Design the housing round a small planetary gearbox, 3,000 a year. Heights z run from the gearbox's mounting face toward the motor.

- Output flange: 61.99 spigot ending at z 21; its 64 mm neck ends at 17.8 and must not touch you.
- Ring gear: 61.99 outside, z 21 to 35, clamped between spigot and housing. Four M3 x 40 screws on a 57 circle at 45° reach z 15. A 3 mm dowel at 0° on that circle stands up to z 40.
- Carrier bearing: 52 outside, z 36 to 43, floating, 505 N radial.
- Input bearing: 32 outside, z 47 to 54, held both ways. A shaft circlip 27 across turns just before it, and the input hub's 23 mm collar just behind it, z 54 to 57.
- Motor adapter: 51.97 spigot seating at z 60, square face at 63.1; four M3 screws on 43.5 at 0° reach z 53.5.

Mounting screw heads pass 33.25 from the axis. The ring passes on 8.9 N m. Keep it light; it carries protective earth.

Everything sits on one axis, so this is a turned part. I use 6061 bar: the steel ring takes the tooth loads, and aluminium keeps the mass down. It is anodised with seats, screw seats and threads masked, for size and for earth.

The outside is 66, which leaves 0.25 mm to the screw heads and 2 mm of wall over the ring. The front face stands at z 18, 0.2 clear of the neck, so the screws clamp the ring against the shoulder at z 35.

The 52 seat runs from 35 to 44, 1 mm longer than its bearing at each end, so that bearing floats. A 3 mm web then gives the 32 bearing its shoulder, and a circlip groove holds it from behind. The web's bore is 28, to clear the 27 mm circlip.

The M3 heads sink 8 mm from the rear, to z 55, clear of the adapter. The dowel's hole is 3.1 wide and 6 deep: it clocks the ring, while the bores centre it.

The part in CadQuery (millimetres):

```python
"""Gear housing."""

import math
import cadquery as cq

BREAK, LEAD = 0.4, 0.5  # broken edge, lead-in chamfer
CLIP_PLAY = 0.1  # of a circlip in its groove, half to each side
PITCH = {3: 0.5, 4: 0.7, 5: 0.8}
CLEAR = {3: 3.4, 4: 4.5, 5: 5.5}
M3_SINK = 6
DRILL_POINT = 140
CARRIER_BEARING = dict(bore=40, outside=52, width=7, land=43.7, seal=49.3)  # 6808 with C3 clearance, as the planet pins swell its journal
HUB_BEARING = dict(bore=20, outside=32, width=7, land=23.8, seal=29.2)  # 6804
HOUSING_CLIP = dict(seat=HUB_BEARING["outside"], groove=33.7, thick=1.2, wide=2.5, lug=3.3)  # the concentric kind, whose low lugs pass the hub's collar
NECK_D = 64
NECK_END = 18
RING_D = 62
RING_END = 35
HOUSING_D, HOUSING_STEP, HOUSING_END = 66, 19.5, 63  # the heads of M5 mounting screws pass along it
WEB_D, WEB_AT, HUB_BEARING_AT = 28, 44, 47
HUB_BEARING_END = HUB_BEARING_AT + HUB_BEARING["width"]
HOUSING_CIRCLE = 57
HOUSING_SCREW_AT = 55
DOWEL_HOLE = 3.1
DOWEL_ROOM = 6
REGISTER_D = 52
REGISTER_AT = 60
ADAPTER_CIRCLE = 43.5
ADAPTER_THREAD = dict(d=3, depth=8, drilled=10)
HOUSING_OUTSIDE = [(NECK_D, NECK_END), (HOUSING_D, HOUSING_STEP), (HOUSING_D, HOUSING_END, BREAK)]
HOUSING_INSIDE = [(RING_D, NECK_END, BREAK), (RING_D, RING_END), (CARRIER_BEARING["outside"], RING_END, BREAK), (CARRIER_BEARING["outside"], WEB_AT),
                  (WEB_D, WEB_AT, BREAK), (WEB_D, HUB_BEARING_AT), (HUB_BEARING["outside"], HUB_BEARING_AT), (HUB_BEARING["outside"], REGISTER_AT, LEAD),
                  (REGISTER_D, REGISTER_AT), (REGISTER_D, HOUSING_END, BREAK)]


def polar(radius, degrees):
    return radius * math.cos(math.radians(degrees)), radius * math.sin(math.radians(degrees))


def circle_of(diameter, count, start=0):
    return [polar(diameter / 2, start + 360 * k / count) for k in range(count)]


HOUSING_HOLES = circle_of(HOUSING_CIRCLE, 4, 45)
DOWEL_AT = polar(HOUSING_CIRCLE / 2, 0)
ADAPTER_HOLES = circle_of(ADAPTER_CIRCLE, 4)


def chamfered(corners):
    """The closed outline of (diameter, z[, chamfer]) corners as (radius, z) points."""
    points = [cq.Vector(c[0] / 2, c[1]) for c in corners]
    outline = []
    for k, corner in enumerate(corners):
        if len(corner) == 2:
            outline.append(points[k])
        else:
            outline += [points[k] + (other - points[k]).normalized() * corner[2] for other in (points[k - 1], points[(k + 1) % len(points)])]
    return [(p.x, p.y) for p in outline]


def turned(points):
    """The solid of a closed outline of (radius, z) points, turned about the z axis."""
    return cq.Workplane("XZ").polyline(points).close().revolve(360, (0, 0, 0), (0, 1, 0))


def band(bore, outside, start, end):
    """A plain ring."""
    return cq.Workplane("XY", origin=(0, 0, start)).circle(outside / 2).circle(bore / 2).extrude(end - start)


def clip_groove(clip, face, side):
    """Start and end of the groove for a circlip that stands before (-1) or behind (1) a bearing's face."""
    return sorted((face - side * CLIP_PLAY / 2, face + side * (clip["thick"] + CLIP_PLAY / 2)))


def groove_ring(clip, face, side):
    return band(*sorted((clip["groove"], 2 * clip["seat"] - clip["groove"])), *clip_groove(clip, face, side))


def blind_hole(d, depth):
    """A blind hole from z = 0 down, ending in the drill's point."""
    point = d / 2 / math.tan(math.radians(DRILL_POINT / 2))
    return turned([(0, 0), (0, -depth - point), (d / 2, -depth), (d / 2, 0)])


def tapped_hole(thread):
    drilled = blind_hole(thread["d"] - PITCH[thread["d"]], thread["drilled"])
    return drilled.union(cq.Workplane("XY").circle(thread["d"] / 2).extrude(-thread["depth"]))


def rear_face(z):
    return cq.Workplane("XY", origin=(0, 0, z))


def front_face(z):
    """A face that looks toward the output; x stays, y is turned over."""
    return cq.Workplane(cq.Plane(origin=(0, 0, z), xDir=(1, 0, 0), normal=(0, 0, -1)))


def placed(tool, face, points):
    """Copies of a tool at points of a face."""
    return face.pushPoints(points).eachpoint(lambda loc: tool.val().moved(loc), True)


housing = turned(chamfered([*HOUSING_OUTSIDE, *HOUSING_INSIDE[::-1]]))
housing = housing.cut(groove_ring(HOUSING_CLIP, HUB_BEARING_END, 1))
housing = (
    housing.copyWorkplane(rear_face(HOUSING_END))
    .pushPoints(HOUSING_HOLES)
    .cboreHole(CLEAR[3], M3_SINK, HOUSING_END - HOUSING_SCREW_AT)
)
housing = housing.cut(placed(tapped_hole(ADAPTER_THREAD), rear_face(REGISTER_AT), ADAPTER_HOLES))
housing = housing.cut(placed(blind_hole(DOWEL_HOLE, DOWEL_ROOM), front_face(RING_END), [DOWEL_AT]))

result = housing
```
